On the roof of a drone's electronics pod sits a satellite receiver that needs a weather cover. Take the centre of the roof's flat as the datum.

- The flat is about 70 mm across, and its wall is 1.6 mm thick.
- The receiver is 46 mm across and 6 mm high, with a 25 mm square antenna on top that reaches 10 mm.
- Signals must reach the antenna from the whole sky.
- Three M2.5 screws come up through the roof on a 28.5 mm radius, 120 degrees apart, and reach 4.4 mm above it. No fixing may show outside.
- It meets sun, rain and knocks in a car boot.
- 100 a year.

Satellite signals pass through plastic but not through metal, and this cover spends its life in the sun. That points to ASA. At 100 a year it is printed, standing on its flat top, so the hollow side faces up and needs no support.

The disc is 68 mm across, just inside the roof's flat, and 15 mm high. The top is 1.6 mm thick and leaves 3.4 mm of air over the antenna. The side wall is 2 mm, for knocks, and a 1.5 mm chamfer breaks the upper edge.

Three 7.5 mm posts run from the top down to the roof. They stand against the side wall and grow into it, which stiffens both, and they clear the receiver by 1.75 mm. Each has a 3.5 mm hole, 7 mm deep, for a heat-set M2.5 insert, so the screws come from inside the pod and the outside stays closed.

The model, in build123d:

```python
"""Antenna disc."""

import math
from build123d import *

def sin(degrees):
    return math.sin(math.radians(degrees))


def cos(degrees):
    return math.cos(math.radians(degrees))


def round_about(radius, angles):
    return [(radius * cos(a), radius * sin(a)) for a in angles]


WALL = 1.6
DISC_D = 68
DISC_H = 15
DISC_SCREWS = round_about(28.5, (0, 120, 240))
UP = (Align.CENTER, Align.CENTER, Align.MIN)
CUT = Mode.SUBTRACT


def discs(places, d, plane=Plane.XY):
    with BuildSketch(plane) as sketch:
        with Locations(*places):
            Circle(d / 2)
    return sketch.sketch


with BuildPart() as part:
    Cylinder(DISC_D / 2, DISC_H, align=UP)
    chamfer(part.edges().sort_by(Axis.Z)[-1], 1.5)
    Cylinder(DISC_D / 2 - WALL - 0.4, DISC_H - WALL, align=UP, mode=CUT)
    extrude(discs(DISC_SCREWS, 7.5), DISC_H - 1.6)
    extrude(discs(DISC_SCREWS, 3.5), 7, mode=CUT)

result = part.part
```
